This part is the duct of a 1U cable manager: it bolts across a 19-inch rack, takes 24 patch cords of 6 mm from above or below, holds them with the cover off, and lets them leave at both ends or to the rear. Measured from the centre of the unit at the posts' front face, M6 screws sit at ±232.55 mm across and ±15.875 mm up, in 9.5 mm square post holes; the posts stand 450 mm apart, the unit is 44.45 mm high, and the cover's back lies 69 mm forward. The cover turns on either row of 2.2 mm pins, 60 mm forward and ±19.525 mm up, whose ends point inward to 12 mm either side of x = ±139.2 mm, on sprung heads with faces at 14.2 mm and tails 5 mm past the pins; a row of cords may be tugged with 50 N, indoors, V-0 is required, and 50,000 are needed yearly.

At 50,000 a year, one V-0 ABS injection moulding can give sprung mouths, firm seats and stiff ears.

Eleven fingers and two end arms a row make twelve slots of 11.8 mm, for two cords each. A 4 mm slit splits each ordinary finger into prongs, whose tips leave a 3 mm mouth that yields to a 6 mm cord. The four fingers at the pins are tied across the slit instead, so that cords can't squeeze them and free the cover. Their lugs carry 2.4 mm seats with square catches, and nubs that stop the tails and hold the cover open.

The 25 mm deep beam is cored to 2.2 mm walls round a 2.6 mm web. Two windows pass cords rearward over curved sills, 3.5 mm thick because they carry the twist there. Each screw hole has a 2.5 mm collar, which bears round the square post hole.

The model, in build123d:

```python
"""Body. As it is mounted: the fingers point to -y. The lower half is built, and mirrored.

y = 0 is the front face of beam and ears, 11 mm in front of the posts' face; z = 0 is the underside, 21.825 mm below the unit's centre.
"""

from math import atan, degrees, radians, tan
from build123d import *

PANEL_W, PANEL_H = 482.6, 43.65
HOLE_DX, HOLE_DZ = 465.1, 31.75
HOLE_L, HOLE_W = 9.5, 7
HALF = PANEL_H / 2
WALL, RIB, CORNER_R, FLOOR_R = 1.8, 1.2, 0.8, 0.5
DRAFT, SHUT_OFF = 0.5, 3  # degrees: on walls, and where steel shuts on steel
PLAY = 0.2
SLOPE = tan(radians(DRAFT))
FINGERS, PITCH = 11, 34.8
FINGER_W, FINGER_L, ROOT_R = 23, 57, 1
FINGER_X = [(i - FINGERS // 2) * PITCH for i in range(FINGERS)]
TROUGH_H, TROUGH_R = 7.7, 10
FINGER_H, BACK_R, BACK_DRAFT = 11.4, 13, 1.5  # the round back: highest at the root, where a prong is loaded most
RISE = 0.7  # degrees by which the outer face draws in toward the tip, so that a loaded finger keeps out of the next U
SLIT_W, SLIT_Y = 4, -10.5
TIP_Y, TIP_L, TIP_T = -52, 9.5, 2.8
TIP_OUT, TIP_NOSE, TIP_R = 4.8, 1, 1  # beyond the finger's side, at the point (before rounding) and at the front
PAD_D, PAD_H, PAD_AT = 6, 0.4, (-6, -43.5)  # ejector pad
ARM_X = FINGER_X[-1] + PITCH
ARM_TIP_OUT = 3.1  # shorter than a finger's, as an arm doesn't yield and one prong must let the cord by
CROSS_Y = -30
CROSS_D = 4  # a pad of 5 would be too thick to mould
LEDGE_L, LEDGE_DROP = 3.5, 2.5
FLANGE_W, FLANGE_T, FLANGE_H, FLANGE_R = 11, 2, 17, 5  # keeps cords in while the cover is open
DUCT_L, BEAM_D, BEAM_WALL, EDGE_R = 2 * ARM_X + FINGER_W, 25, 2.2, 0.6
WEB, BRACES, BRACE_T = 2.6, 10, 1.6  # the web at mid-height, and under each half of it a zigzag of ribs against twist
RIB_X = [-176, -132, -88, -34, 0, 34, 88, 132, 176]
WINDOW_X, WINDOW_L, JAMB_R = 115, 94, 16
SILL_H, SILL_Y, SILL_R = 13, 10, 17
SILL_T = 3.5  # the sills carry the beam's twist past the windows
EAR_D = 11
EAR_PLATE, EAR_WALL, EAR_CORE_D, EAR_CORE_AT = 2.8, 2, 2, 2.5  # the ear is cored from behind
COLLAR = 2.5  # round each hole; it bears on the post all round a 9.5 square hole
TAB_X = FINGER_X[-2]
HINGE_R, HINGE_DRAFT, TIE_L = 14.5, 1, 5  # a fuller back, and a tie across the slit's mouth, so that cords can't squeeze it
LUG_X, LUG_Y, LUG_END = 14, (-55, -46.5), -42  # the lug's face, from where to where it is flat, and where its rear ramp ends
LUG_ROOT, LUG_H = (FINGER_W - PLAY) / 2, 6.1
PIVOT_Y, PIVOT_Z, PIN_D = -49, 2.3, 2.2
SEAT_D, CATCH_X, GRIP = PIN_D + PLAY, 12.6, 0.6  # a pin reaches GRIP behind the catch at the front of its seat
RAMP, FUNNEL, CREST_L = 8, 6, 0.5  # degrees of lead-in to the catch and of flare for the pin's arc; the catch's land
NUB_Y, NUB_R, NUB_GRIP, NUB_ANGLE = -52.8, 2.5, 0.7, 50
BRACKET_X = LUG_X + PLAY
BRACKET_L = 14
FROM_Y = (Align.CENTER, Align.MIN)
MIDDLE = Plane.XY.offset(HALF)
PARTING = Plane((0, -FINGER_L, TIP_T)).rotated((BACK_DRAFT, 0, 0))  # where the backs of the fingers meet their sides


def both_sides(shape):
    return [shape, shape.mirror(Plane.YZ)]


def bar(radius=BACK_R, lean=BACK_DRAFT):
    """A finger before it is hollowed: straight sides, and a round back that falls toward the tip."""
    with BuildPart() as part:
        with BuildSketch(), Locations((0, -FINGER_L)):
            Rectangle(FINGER_W, FINGER_L + SILL_Y, align=FROM_Y)
        extrude(amount=FINGER_H + WALL, taper=-DRAFT)
        with Locations((0, 0, FINGER_H - radius)):
            Cylinder(radius, 3 * FINGER_L, rotation=(90 + lean, 0, 0), mode=Mode.INTERSECT)
    return part.part


def trough(radius=TROUGH_R):
    """The hollow of a finger, open at the tip."""
    with BuildPart() as room:
        with BuildSketch():
            Rectangle(PITCH, FINGER_L + WALL, align=(Align.CENTER, Align.MAX))
        extrude(amount=FINGER_H, taper=DRAFT)
        with Locations((0, 0, TROUGH_H - TROUGH_R)):
            Cylinder(radius, 3 * FINGER_L, rotation=(90, 0, 0), mode=Mode.INTERSECT)
    return room.part


def tip(out=TIP_OUT):
    """The point on a finger's +x side that narrows the slot."""
    side, root = FINGER_W / 2, FINGER_W / 2 - WALL / 2
    with BuildPart() as part:
        with BuildSketch() as plan:
            Polygon((root, -FINGER_L), (side + TIP_NOSE, -FINGER_L), (side + out, TIP_Y), (root, TIP_L - FINGER_L), align=None)
            fillet(plan.vertices().sort_by(Axis.X)[2:], TIP_R)
        extrude(amount=2 * TIP_T, taper=-DRAFT)
        split(bisect_by=PARTING, keep=Keep.BOTTOM)
    return part.part


def groove():
    """A pin's way into its seat, open to the front; its floor climbs to the catch."""
    r, crest, far = SEAT_D / 2, PIVOT_Y - SEAT_D / 2 - CREST_L, -FINGER_L - WALL
    with BuildPart() as room:
        with BuildSketch(Plane.YZ.offset(LUG_X).shift_origin((LUG_X, PIVOT_Y, PIVOT_Z))):
            with BuildLine():
                ThreePointArc((0, r), (r, 0), (0, -r))
                Polyline((0, -r), (-BRACKET_L, -r - BRACKET_L * SLOPE), (-BRACKET_L, r + BRACKET_L * tan(radians(FUNNEL))), (0, r))
            make_face()
        extrude(amount=-LUG_X)
        with BuildSketch():
            Polygon((CATCH_X, 0), (CATCH_X, crest), (CATCH_X - (crest - far) * tan(radians(RAMP)), far), (PITCH, far), (PITCH, 0), align=None)
        extrude(amount=LUG_H, mode=Mode.INTERSECT)
    return room.part


def lug():
    """On a hinge finger's +x side: a block for a pin's seat, with ramps for the cords and the hold-open nub."""
    nose = FINGER_W / 2 + TIP_NOSE
    with BuildPart() as part:
        with Locations((BRACKET_X + NUB_GRIP - NUB_R, NUB_Y, LUG_H)):
            Cone(NUB_R / 2, NUB_R, NUB_R / 2 / tan(radians(NUB_ANGLE)), align=(Align.CENTER, Align.CENTER, Align.MAX))
        split(bisect_by=Plane.YZ.offset(CATCH_X))
        with BuildSketch(Plane.XY.offset(LUG_H)) as plan:
            Polygon((LUG_ROOT, -FINGER_L), (nose, -FINGER_L), *[(LUG_X, y) for y in LUG_Y], (nose, LUG_END), (LUG_ROOT, LUG_END), align=None)
            fillet(plan.vertices().sort_by(Axis.X)[2:], TIP_R)
        extrude(amount=-LUG_H, taper=DRAFT)
    return part.part


def seat():
    """The pocket for a pin's end, whose front wall is the catch."""
    with BuildPart() as room:
        with BuildSketch(Plane.XY.offset(PIVOT_Z + SEAT_D / 2)), Locations((CATCH_X, PIVOT_Y)):
            Rectangle(GRIP + 2 * PLAY, SEAT_D, align=(Align.MAX, Align.CENTER))
        extrude(amount=-LUG_H, taper=-SHUT_OFF)  # it opens to the outer face, so that it needs no lifter
    return room.part


def finger(hinge):
    """A slit trough. Its two prongs spring sideways for a cord, but those of a hinge finger are tied."""
    with BuildPart() as pad:
        with BuildSketch(), Locations(PAD_AT):
            Circle(PAD_D / 2)
        extrude(amount=FINGER_H, taper=-DRAFT)
        add(trough(TROUGH_R - PAD_H), mode=Mode.SUBTRACT)
    with BuildPart() as hollow:
        add(trough())
        fillet(hollow.faces().sort_by(Axis.Y)[-1].edges().sort_by(Axis.Z)[1:], ROOT_R)
        add(pad.part, mode=Mode.SUBTRACT)
    length = FINGER_L + SLIT_Y - TIE_L if hinge else FINGER_L
    with BuildPart() as part:
        add(bar(HINGE_R, HINGE_DRAFT) if hinge else bar())
        add(both_sides(lug() if hinge else tip()))
        if hinge:
            add(both_sides(groove() + seat()), mode=Mode.SUBTRACT)
        else:
            split(bisect_by=Plane.XY.rotated((-RISE, 0, 0)))
        add(hollow.part, mode=Mode.SUBTRACT)
        with BuildSketch(Plane.XY.offset(TROUGH_H - WALL)), Locations((0, SLIT_Y - length / 2)):
            SlotOverall(length, SLIT_W, rotation=90)
        extrude(amount=FINGER_H, taper=DRAFT, mode=Mode.SUBTRACT)
    return part.part


def arm():
    """The end arm at +x: a trough with a cross of ribs, a ledge, one tip and a retaining flange."""
    with BuildPart() as hollow:
        with BuildSketch(), Locations((0, CROSS_Y)):
            Rectangle(PITCH, 3 * FINGER_L)
            Rectangle(RIB, 3 * FINGER_L, mode=Mode.SUBTRACT)
            Rectangle(PITCH, RIB, mode=Mode.SUBTRACT)
            Circle(CROSS_D / 2, mode=Mode.SUBTRACT)
        extrude(amount=FINGER_H, taper=DRAFT)
        with Locations((0, -FINGER_L, LEDGE_DROP)):
            Box(PITCH, 2 * LEDGE_L, FINGER_H, align=(Align.CENTER, Align.CENTER, Align.MIN), mode=Mode.SUBTRACT)
        add(trough(), mode=Mode.INTERSECT)
    with BuildPart() as part:
        with BuildSketch(Plane.YZ), Locations((-FINGER_L, 0)):
            Rectangle(FLANGE_T, FLANGE_H, align=Align.MIN)
        extrude(amount=FLANGE_W, taper=DRAFT)
        fillet(part.edges().filter_by(Axis.Y, tolerance=2 * DRAFT).sort_by(Axis.Z)[-2:], FLANGE_R)
        add([bar(), tip(ARM_TIP_OUT).mirror(Plane.YZ)])
        add(hollow.part, mode=Mode.SUBTRACT)
    return part.part.moved(Pos(ARM_X, 0))


def window(share=0):
    """The lower half of the pass-through at +x, with curved sill and jambs, grown by that share of its walls."""
    with BuildPart() as room:
        with BuildSketch(MIDDLE), Locations((WINDOW_X, SILL_Y)):
            Rectangle(WINDOW_L + 2 * JAMB_R, 2 * (BEAM_D - SILL_Y + PLAY))
            with GridLocations(WINDOW_L + 2 * JAMB_R, 0, 2, 1):
                Circle(JAMB_R - share * BEAM_WALL, mode=Mode.SUBTRACT)
        extrude(amount=-HALF, taper=-DRAFT * share)
        with Locations((0, SILL_Y, SILL_H - SILL_R)):
            Cylinder(SILL_R - share * SILL_T, DUCT_L, rotation=(0, 90, 0), mode=Mode.SUBTRACT)
    return room.part


def pockets(braced):
    """The hollows in one face of the beam: between cross ribs on top, and between zigzag braces underneath."""
    end, depth = DUCT_L / 2 - BEAM_WALL, BEAM_D - 2 * BEAM_WALL
    run = end / BRACES
    with BuildPart() as room:
        with BuildSketch(Plane.XY.shift_origin((0, BEAM_D / 2))) as plan:
            Rectangle(2 * end, depth)
            if braced:
                with Locations([Location(((i + 0.5) * run, 0), (-1) ** i * degrees(atan(depth / run))) for i in range(-BRACES, BRACES)]):
                    Rectangle(PITCH, BRACE_T, mode=Mode.SUBTRACT)
            else:
                with Locations([(x, 0) for x in RIB_X]):
                    Rectangle(RIB, BEAM_D, mode=Mode.SUBTRACT)
            fillet(plan.vertices(), CORNER_R)
        extrude(amount=HALF - WEB / 2, taper=DRAFT)
        fillet(room.edges().group_by(Axis.Z)[-1], FLOOR_R)
        add(both_sides(window(1)), mode=Mode.SUBTRACT)
    return room.part


def ear_cores():
    """The lower screw hole of the +x ear and the hollows round its collar."""
    back, hole = Plane.XZ.offset(-EAR_D), (HOLE_DX / 2, HALF - HOLE_DZ / 2)
    end = PANEL_W / 2 - EAR_WALL
    with BuildPart() as room:
        with BuildSketch(back):
            with Locations((end, EAR_WALL)):
                RectangleRounded(end - DUCT_L / 2 - PLAY, HALF, CORNER_R, align=(Align.MAX, Align.MIN))
            with Locations(hole):
                SlotOverall(HOLE_L + 2 * COLLAR, HOLE_W + 2 * COLLAR, mode=Mode.SUBTRACT)
            with Locations((hole[0] - HOLE_L / 2, hole[1] + HOLE_W / 2)):
                Rectangle(HALF, HALF, align=(Align.MIN, Align.MAX), mode=Mode.SUBTRACT)
            with Locations((PANEL_W / 2 - EAR_CORE_AT, EAR_CORE_AT)):
                Circle(EAR_CORE_D / 2)
        extrude(amount=EAR_D - EAR_PLATE, taper=DRAFT)
        with BuildSketch(back), Locations(hole):
            SlotOverall(HOLE_L, HOLE_W)
        extrude(amount=EAR_D, taper=DRAFT)
        split(bisect_by=MIDDLE, keep=Keep.BOTTOM)
    return room.part


def beam():
    """A quarter of beam and ears, solid: from the middle to +x and down to the underside."""
    end, side = PANEL_W / 2, DUCT_L / 2
    with BuildPart() as part:
        with BuildSketch(MIDDLE) as plan:
            Polygon((-WALL, 0), (ARM_X, 0), (end, (end - ARM_X) * SLOPE), (end, BEAM_D), (-WALL, BEAM_D), align=None)
            fillet(plan.vertices().group_by(Axis.X)[-1], CORNER_R)
        extrude(amount=-HALF, taper=DRAFT)
        fillet(part.edges().group_by(Axis.Z)[0], EDGE_R)
        # The ear is square at the back, where it bears on the post; the beam passes between the posts
        with BuildSketch(), Locations((side, EAR_D)):
            Polygon((0, 0), (HALF, 0), (HALF, HALF), (-HALF * SLOPE, HALF), align=None)
        extrude(amount=HALF, mode=Mode.SUBTRACT)
        split(bisect_by=Plane.YZ)
    return part.part


with BuildPart() as body:
    add(both_sides(beam() - window() - ear_cores()))
    with Locations([(x, 0) for x in FINGER_X if abs(x) != TAB_X]):
        add(finger(hinge=False))
    with Locations((-TAB_X, 0), (TAB_X, 0)):
        add(finger(hinge=True))
    add(both_sides(arm()))
    mirror(about=MIDDLE)
    add(pockets(braced=True), mode=Mode.SUBTRACT)
    add(pockets(braced=False).mirror(MIDDLE), mode=Mode.SUBTRACT)

result = body.part
```
